Between each pump head and its spring housing, one part backs the pressure seal and keeps wash liquid around the 3.2 mm piston. Distances run back from the face that bears the head; angles are seen from there.

- Head: 50 mm round, recess 20 × 2 mm. The 7.2 mm seal bore opens in the recess, and no gap may form behind the seal. Thrust is 3.9 kN at 1,200 bar, an estimated 7 kN in a stall.
- Backup ring: 6.04 × 3 mm, flush with that face.
- Housing: 50 mm round, rim at 12 mm, recess 20 × 2.2 mm.
- Wash seal: 7.28 × 3.5 mm, backed by a ring at 14 mm.
- Passing screws: two M5, 19 mm out at 0 and 180°; two M3 on a 30 mm circle at 30 and 210°.
- Two M3 hose barbs at 7 mm, at 65 and 115°.
- Water, alcohols, acetonitrile.
- 4,000 a year.

No gap may open behind the pressure seal, and that fixes the front. The spigot stands 2.2 mm above the rim and the head's recess is 2 mm deep, so the head bears on the spigot's end alone and its rim stays 0.2 mm clear. At the rear the spigot is 2 mm high in a 2.2 mm recess, so there the broad rim takes the thrust. Both spigots are 19.96 mm across and centre the neighbours.

The backup ring is pressed into a 6 mm pocket, 3 mm deep. Behind it a 3.6 mm hole clears the piston by 0.2 mm and leaves a ledge for the ring. The wash seal has a 7.2 mm bore, 3.8 mm deep. Between the two, a 5 mm bore forms the wash space, and two 2.5 mm holes reach it from the rim, threaded M3 at their mouths.

I use 316 because the wash space meets solvent. The body is turned, then the screw holes and ports are drilled.

CAD program (OpenSCAD, mm):

```openscad
// Seal holder. z runs toward the head; the face that bears the head, from which the brief measures back, is at z = 52.

$fn = 96;

HEAD_D = 50;
HEAD_SCREWS = [[-19, 0], [19, 0]];
SPIGOT = 20;
SPIGOT_H = 2;
HOLDER_Z = 40;
HEAD_Z = 50;
SEAL_D = 7.2;
GLAND_H = 3.8;
WASH_Z = 45;
WASH_ANGLES = [65, 115];
BACKUP_D = 6;
RING_H = 3;
RELIEF = 0.2;
eps = 0.01;

FIT = SPIGOT - 0.04;
STACK_SCREWS = [for (a = [30, 210]) 15 * [cos(a), sin(a)]]; // they keep housing, seal holder and head together off the drive
HOLDER_TOP = HEAD_Z - RELIEF; // the head bears on the spigot's end alone, which leaves no gap behind the pressure seal
LOW = HOLDER_Z - SPIGOT_H;
HIGH = HEAD_Z + SPIGOT_H;

// Revolves a list of [diameter, z] about z.
module turned(profile) {
    rotate_extrude()
        polygon([
            [0, profile[0][1]],
            for (p = profile) [p[0] / 2, p[1]],
            [0, profile[len(profile) - 1][1]]
        ]);
}

function disc(low, high) = [
    [HEAD_D - 1, low],
    [HEAD_D, low + 0.5],
    [HEAD_D, high - 0.5],
    [HEAD_D - 1, high]
];

module seal_bores() {
    translate([0, 0, LOW - eps]) {
        cylinder(d = 3.6, h = HIGH - LOW + 2 * eps);
        cylinder(d = 5, h = 8.5 + eps);
        cylinder(d = SEAL_D, h = GLAND_H + eps);
    }
    translate([0, 0, HIGH - RING_H])
        cylinder(d = BACKUP_D, h = RING_H + eps);
}

module screw_holes(places, d) {
    for (p = places)
        translate([p[0], p[1], HOLDER_Z - eps])
            cylinder(d = d, h = HOLDER_TOP - HOLDER_Z + 2 * eps);
}

module wash_ports() {
    for (a = WASH_ANGLES)
        rotate([0, 0, a])
            translate([HEAD_D / 2 + eps, 0, WASH_Z])
                rotate([0, -90, 0]) {
                    cylinder(d = 2.5, h = HEAD_D / 2 - 1 + eps);
                    cylinder(d = 3, h = 6 + eps);
                }
}

difference() {
    turned([
        [FIT, LOW],
        [FIT, HOLDER_Z],
        each disc(HOLDER_Z, HOLDER_TOP),
        [FIT, HOLDER_TOP],
        [FIT, HIGH]
    ]);
    seal_bores();
    screw_holes(HEAD_SCREWS, 5.5);
    screw_holes(STACK_SCREWS, 3.4);
    wash_ports();
}
```
